Six railing posts stand on the operator's platform of a large machine. Each slips over a spigot that is fixed in the platform's frame and carries the whole push on the railing.

- Datum: top of the frame tube. A 3 mm deck plate with a 37 mm square hole for the spigot lies on it, and the post stands on that.
- Five tubes are 75 mm square with 3 mm walls. Upper and lower wall each have a 36 mm square hole with R2.5 corners. Each of the five stands on a 75 mm square upright, which covers the lower hole. The sixth tube is 40 mm high and stands on a 75 mm one; the upper and lower walls of both have the same hole.
- Post: square tube, 36 mm inside, corners R2. One side, which faces along the railing, has two 9 mm holes, 38 and 133 mm above the datum.
- 10 mm rods cross each post, the lowest about 200 mm above the datum.
- Load: 890 N outward on the handrail, at most 1,079 mm above the datum.
- Posts must come off for transport.
- 240 a year.

The spigot is a cantilever, and its worst section is at the top of the frame tube: 890 N x 1,079 mm / (35³ / 6) = 134 MPa. S355 yields at 2.6 times that.

It is sawn from 35 mm square bar, which needs no machining except two threads. The bar enters the 36 mm holes and the post with 1 mm to spare, and its R2 corners suit both.

75 mm of its length goes down into the frame. On the 75 mm tubes it is therefore welded to both walls, and the moment enters as a pair of forces, 890 N x 1,061 mm / 72 mm = 13 kN each, instead of bending one 3 mm wall. The sixth is welded to both walls of the 40 mm tube, where the forces are twice as high: 890 N x 1,079 mm / 37 mm = 26 kN each. Every lower wall must be welded before its tube goes on the upright or tube below, and all these welds are ground flush, because the deck plate, upright or lower tube lies against them.

160 mm stands up. That covers both screw holes and ends well below the lowest rod. The M8 threads are 19 mm deep and open to one side only, so the screws pull the post's wall against the spigot and take up the play along the railing. Outward, 1 mm of play stays: under a hard push the post can lean on the 157 mm of spigot inside it, by 1 mm x 1,076 mm / 157 mm = 7 mm at the handrail, before it bears firmly.

The part in build123d (millimetres):

```python
"""Post spigot."""

import math
from dataclasses import dataclass, replace
from build123d import *

X, Y, Z = Vector(1, 0, 0), Vector(0, 1, 0), Vector(0, 0, 1)
SHEET = 2
DECK_X, DECK_SPLIT, DECK_GAP, DECK_Y = (-1305, 1210), 15, 2.5, (-1010, -10)
RISE, GOING, TREAD_T = 215, 275, 3
DECK_TUBE = 75
POST_IN = 56
BALUSTER_X = (DECK_X[0] + POST_IN, DECK_SPLIT - POST_IN, DECK_SPLIT + DECK_GAP + POST_IN, DECK_X[1] - POST_IN, DECK_X[1] + 2 * GOING - POST_IN)
CORE = 40
SPIGOT = 35
SPIGOT_H = 160
PITCH = {3: 0.5, 4: 0.7, 5: 0.8, 6: 1, 8: 1.25, 10: 1.5, 12: 1.75, 16: 2, 20: 2.5}
BUTTON = "ISO7380"
CUT = Mode.SUBTRACT
SKETCH_PLANES = {"x": (Plane.YZ, X), "y": (Plane.XZ, Y), "z": (Plane.XY, Z)}


def facing(point, up, along=None):
    """The place at point whose z runs along up."""
    return Plane(origin=point, x_dir=along or (Y if abs(up.X) > 0.5 else X), z_dir=up).location


def across(axis, span):
    """The sketch plane where span starts; its two coordinates are the other axes in the order x, y, z."""
    plane, way = SKETCH_PLANES[axis]
    return Plane(origin=way * min(span), x_dir=plane.x_dir, z_dir=plane.z_dir)


def push(sketch, axis, span, mode):
    extrude(sketch.sketch, amount=max(span) - min(span), dir=SKETCH_PLANES[axis][1], mode=mode)


def pad(axis, span, size, at=((0, 0),), r=0, mode=Mode.ADD):
    """Extrudes rectangles, with round corners if r is given."""
    with BuildSketch(across(axis, span)) as sketch:
        with Locations(*at):
            if r:
                RectangleRounded(*size, r)
            else:
                Rectangle(*size)
    push(sketch, axis, span, mode)


@dataclass
class Screws:
    """Like screws: each place lies under a head, z toward the head; grip is what it clamps, sunk its counterbore."""

    standard: str
    d: int
    length: int
    grip: float
    places: list
    sunk: float = 0

    def only(self, *numbers):
        return replace(self, places=[self.places[k] for k in numbers])


def spots(datums, up, points):
    return [datum * facing(point, up) for datum in datums for point in points]


def screw_holes(screws, copies, d, span):
    """Holes along each screw that passes the piece in hand, wherever its copies stand."""
    room, holes = Compound(solids()).bounding_box(optimal=False), {}
    for place in (copy.inverse() * screw for copy in copies for screw in screws.places):
        hole = place * Pos(0, 0, sum(span) / 2)
        ends = [(place * Pos(0, 0, z)).position for z in span]
        if all(max(a, b) > lo + 0.01 and min(a, b) < hi - 0.01 for a, b, lo, hi in zip(*ends, room.min, room.max)):
            holes[tuple(round(c, 2) for c in hole.position)] = hole
    with Locations(*holes.values()):
        Cylinder(d / 2, span[1] - span[0], mode=CUT)


def tapped(screws, *copies):
    screw_holes(screws, copies, screws.d, (-screws.length - math.ceil(3.5 * PITCH[screws.d]), -screws.grip))


DECK_LINES = (DECK_Y[0] + DECK_TUBE / 2, DECK_Y[1] - DECK_TUBE / 2)
DECK_TOP = 3 * RISE
DECK_FACE = DECK_TOP + TREAD_T
BALUSTERS = [Pos(BALUSTER_X[0], DECK_LINES[1], DECK_FACE) * Rot(0, 0, -90), *[Pos(x, DECK_LINES[0], DECK_FACE) for x in BALUSTER_X[:4]]]
STAIR_BALUSTER = Pos(BALUSTER_X[4], DECK_LINES[0], RISE + TREAD_T)
ALL_BALUSTERS = [*BALUSTERS, STAIR_BALUSTER]
SPIGOTS = [post * Pos(-0.5, 0, -TREAD_T) for post in ALL_BALUSTERS]
POST_SCREWS = Screws(BUTTON, 8, 16, SHEET, spots(ALL_BALUSTERS, -X, [(-CORE / 2, 0, z) for z in (35, 130)]))


def numbers(vector):
    return [round(c, 3) + 0.0 for c in vector]


with BuildPart() as spigot:  # welded into the upper and the lower wall of the deck's tube
    pad("z", (-DECK_TUBE, SPIGOT_H), (SPIGOT, SPIGOT), r=2)
    tapped(POST_SCREWS, SPIGOTS[1])

result = spigot.part
```
